Fifty times a year we need a part that holds a steering servo behind a robot's front axle beam. Take the servo's vertical axis as datum. The beam is 40 mm deep, its middle 110 mm ahead, with M5 threads in its underside 11 mm either side of that middle and 55 mm left and right. The servo stands on top, level with the beam's underside, by four M4 screws on a 24 mm radius; its 34 mm output flange points down. A crank below it, about 44 mm wide and 10 mm thick, points forward with its top 10 mm under the beam's underside. It must be stopped at 31 to 32.5° each way. The servo's clutch slips at 30 N m, with 600 N sideways at the crank's pin, 50 mm ahead of the axis. Tyres swing in to about 115 mm each side; a tub stands 64 mm behind. Expect road spray.

The side force acts 60 mm behind the beam's middle, so the beam's screws resist 36 N m. Each takes about 160 N from that and 150 N directly, which is little for M5.

A flat 5 mm plate of S235 does the job: laser-cut, painted, with no bend. It is 166 mm long and 132 mm wide at the beam, and narrows behind the servo. A 36 mm hole passes the output flange, and a window of 76 x 64 mm, from under the beam to the servo, takes out about 0.19 kg.

The stops are two M10 cap screws, so the plate needs only two 10.2 mm holes, 18 mm ahead of the axis and 46.3 mm to each side. Their heads hang 10 mm down and overlap the crank by 5 mm. The crank meets them at 31.6°, about 40 mm from the axis, with roughly 750 N.

CAD program (CadQuery, mm):

```python
"""Servo plate."""

import cadquery as cq

PLATE = 5
CLEAR = {3: 3.4, 4: 4.5, 5: 5.5, 6: 6.6, 8: 9, 10: 11}
FRONT_X = 162
PIVOT_HOLE = 10.2
KINGPIN_Y = 120
FRONT_BEAM = (40, 2 * KINGPIN_Y + 40, 40)
ARM = 60
CRANK = 50
SERVO_X = FRONT_X + ARM + CRANK
SERVO_SCREW_R = 24
SIDES = (-1, 1)  # left, right

SERVO_PLATE_SCREWS = [(FRONT_X - SERVO_X + i * 11, j * 55) for i in SIDES for j in SIDES]
STEER_STOPS = [(-18, s * 46.3) for s in SIDES]  # the crank meets these screws' heads at 31.6 degrees, before a tyre meets a side panel

front = FRONT_X - SERVO_X - FRONT_BEAM[0] / 2
window = cq.Sketch().push([(-78, 0)]).rect(76, 64).reset().vertices().fillet(12)

result = (
    cq.Workplane("XY")
    .polyline([(front, -66), (-8, -66), (36, -24), (36, 24), (-8, 66), (front, 66)])
    .close()
    .extrude(-PLATE)
    .edges("|Z and (not <X)")
    .fillet(12)
    .edges("|Z and <X")
    .fillet(6)
    .faces(">Z")
    .workplane(origin=(0, 0, 0))
    .placeSketch(window)
    .cutBlind(-PLATE)
    .pushPoints([(0, 0)])
    .hole(36)
    .polarArray(SERVO_SCREW_R, 45, 360, 4)
    .hole(CLEAR[4])
    .pushPoints(SERVO_PLATE_SCREWS)
    .hole(CLEAR[5])
    .pushPoints(STEER_STOPS)
    .hole(PIVOT_HOLE)
)
```
